- A quadcopter lands on four of these, one under each motor. 1,200 a year.
- It fits the underside of a flat arm end 5.5 mm thick; the motor sits on the other face.
- Arm end from the motor axis, x outward, corners with radii: (24.4, 0, 6.3), (7.4, ±10.7, 3), (1.5, ±9.2, 14), (−7.6, ±12.4, 4), then a neck from (−20, ±4.6, 26) inward.
- It must hold on by itself until the motor is fitted.
- Four M3 motor screws, heads 5.5 mm across, pass through it on circles of 16 to 19 mm, at 45° to x.
- The frame's lowest screw heads stand 8 mm below the arm's underside and must not touch flat ground.
- Load: 750 g in all, at times landing on one skid, on concrete.

A soft shoe can both grip the arm and take the landing, so it is TPU, and 1,200 a year suit a mould.

The rim is 4.6 mm deep on a 5.5 mm arm, which keeps it off the motor's face. Its pocket is 0.15 mm tighter than the arm all round, with a 0.5 mm lead at the free edge. Toward the neck the rim is open, so the arm can run out.

Under the arm lies a 2.8 mm sole. The screws pass through slots that cover the whole range of circles, and their heads sink in until 2 mm of TPU is left beneath them.

A crown rises to 11.4 mm, 3.4 mm beyond the frame's lowest screws. That margin goes when the crown wears or is squashed. With a crown of 8.4 mm it would be 0.4 mm, and a flat drop of 10 mm would use it up, even if the arms were rigid: 7.4 N x 10 mm is 74 N mm, or 18 a skid, and so low a crown of TPU 95A (about 45 MPa), at most some 240 N/mm stiff, then gives √(2 x 18 / 240) = 0.4 mm. The screws would strike the ground in ordinary landings. The arms bend too, and more than the crowns give: the longer ones, in carbon laminate of about 50 GPa, 13 mm wide on average and free over 90 mm, are some 37 N/mm stiff, or 30 together with the taller crown (about 160). A flat drop of 50 mm, or 92 N mm a skid, then takes about √(2 x 92 / 30) = 2.5 mm of the 3.4 mm margin, and the rest is for wear. The crown would be the thickest place in the moulding, so a tapered hole 8.2 mm deep cores it from the arm's side.

The part in CadQuery (millimetres):

```python
"""Arm skid, drawn upside down: z = 0 is the arm's underside, and z grows toward the ground."""

import math

import cadquery as cq

M3_MOULDED = 3.4
GRIP = 0.15  # squeeze of a push fit, a side
DRAFT = 1.0  # degrees, on the seats of the screw heads
PAD = [(24.4, 0, 6.3), (7.4, 10.7, 3), (1.5, 9.2, 14), (-7.6, 12.4, 4)]
NECK = (-20, 4.6, 26)
FLARE_X = -67.0
FLARE_Y = 6.1
MOTOR_PCD = (16.0, 19.0)  # M3 motor faces, 16 x 16 to 16 x 19
SKID_OUTLINE = [(26.6, 0, 8.2), (7.6, 12.6, 6), (1.3, 11.2, 14), (-8.2, 14.4, 7), (-18.2, 6.8, 4), (-19, 0, 20)]
SKID_RIM, SKID_SOLE, SKID_LEAN, SKID_EDGE_R = 4.6, 2.8, 5.0, 1.6
SKID_HEEL = [(-13.6, 0), (-13.2, -SKID_RIM), (-40, -SKID_RIM), (-40, 0)]  # in x and z: the rim is open toward the arm's neck
SKID_LEAD = 0.5  # chamfer inside the rim's free edge
SKID_TOE_X, SKID_TOE_SLOPE, SKID_TOE_R = 12.0, 15.0, 8.0
SKID_SEAT_Z, SKID_SEAT_D = 2.0, 5.8  # heads of the M3 motor screws
SKID_CROWN = [(2.5, -16.2, 4.4, -7, 11, 11, 7, 2.5), (4.5, -14.4, 3.6, -7, 8.2, 2.5, 5.2, 2.2), (7.0, -12.2, 2.6, -7, 5.3, -1.6, 3.4, 1.7), (10.3, -9.2, 1.3, -7, 2.3, -4.4, 1.5, 1), (11.4, -8, 0.6, -6.8, 1.1, -5.6, 0.7, 0.5)]  # ends 3.4 beyond the frame's lowest screws
SKID_CORE_X, SKID_CORE_D, SKID_CORE_H = -7.4, (4.4, 1.6), 8.2  # the crown is cored out from the pad's side
PAST = 40.0  # a cut of this length runs clear through a small piece


def whole(half):
    """All corners of an outline that is symmetric about x, from its +y half."""
    return half + [(x, -y, r) for x, y, r in reversed(half) if y]


def profile(corners, z=0.0, grow=0.0):
    """The outline of a polygon with rounded corners, grown all round if asked (corners then run counterclockwise)."""
    outline = cq.Workplane("XY", origin=(0, 0, z))
    points = [cq.Vector(x, y) for x, y, _ in corners]
    for i, (_, _, r) in enumerate(corners):
        corner = points[i]
        before = (points[i - 1] - corner).normalized()
        after = (points[(i + 1) % len(points)] - corner).normalized()
        bisector = (before + after).normalized()
        half_angle = before.getAngle(after) / 2
        reach = r / math.tan(half_angle)
        center = corner + bisector * (r / math.sin(half_angle))
        convex = before.cross(after).z < 0
        scale = 1 + (grow if convex else -grow) / r
        start, middle, end = [
            center + (point - center) * scale
            for point in (corner + before * reach, center - bisector * r, corner + after * reach)
        ]
        outline = outline.lineTo(start.x, start.y) if i else outline.moveTo(start.x, start.y)
        outline = outline.threePointArc((middle.x, middle.y), (end.x, end.y))
    return outline.close()


def motor_slots(width, z=0.0):
    inner, outer = MOTOR_PCD
    return (
        cq.Workplane("XY", origin=(0, 0, z))
        .polarArray((inner + outer) / 4, 45, 360, 4)
        .slot2D((outer - inner) / 2 + width, width)
    )


def pad_outline(grow, z=0.0):
    return profile(whole([*PAD, NECK, (FLARE_X, FLARE_Y, 1)]), z, grow)


lean_in = (SKID_RIM + SKID_SOLE) * math.tan(math.radians(SKID_LEAN))
body = cq.Solid.makeLoft(
    [
        profile(whole(SKID_OUTLINE), -SKID_RIM).val(),
        profile(whole(SKID_OUTLINE), SKID_SOLE, -lean_in).val(),
    ],
    True,
)
slope = math.radians(SKID_TOE_SLOPE)
toe_plane = cq.Plane(
    origin=(SKID_TOE_X, 0, SKID_SOLE),
    xDir=(math.cos(slope), 0, -math.sin(slope)),
    normal=(math.sin(slope), 0, math.cos(slope)),
)
lead = cq.Solid.makeLoft(
    [pad_outline(SKID_LEAD - GRIP, -SKID_RIM).val(), pad_outline(-GRIP, SKID_LEAD - SKID_RIM).val()],
    True,
)
crown = cq.Solid.makeLoft(
    [
        profile(whole([(x0, y0, r), (x1, y1, r), (x2, y2, r)]), z).val()
        for z, x0, y0, x1, y1, x2, y2, r in SKID_CROWN
    ]
)
core = cq.Solid.makeCone(
    SKID_CORE_D[0] / 2, SKID_CORE_D[1] / 2, SKID_CORE_H, pnt=cq.Vector(SKID_CORE_X, 0, 0)
)

skid = cq.Workplane(obj=body).cut(cq.Workplane(toe_plane).rect(2 * PAST, 2 * PAST).extrude(PAST))
skid = skid.edges("|Y").fillet(SKID_TOE_R)
skid = skid.edges("not |Y").filter(lambda edge: edge.BoundingBox().zmin > 0).fillet(SKID_EDGE_R)
skid = (
    skid.cut(pad_outline(-GRIP).extrude(-SKID_RIM))
    .cut(cq.Workplane(obj=lead))
    .cut(cq.Workplane("XZ").polyline(SKID_HEEL).close().extrude(PAST, both=True))
    .union(cq.Workplane(obj=crown))
    .cut(motor_slots(M3_MOULDED).extrude(SKID_SEAT_Z))
    .cut(motor_slots(SKID_SEAT_D, SKID_SEAT_Z).extrude(SKID_CROWN[-1][0], taper=-DRAFT))
    .cut(cq.Workplane(obj=core))
)

result = skid
```
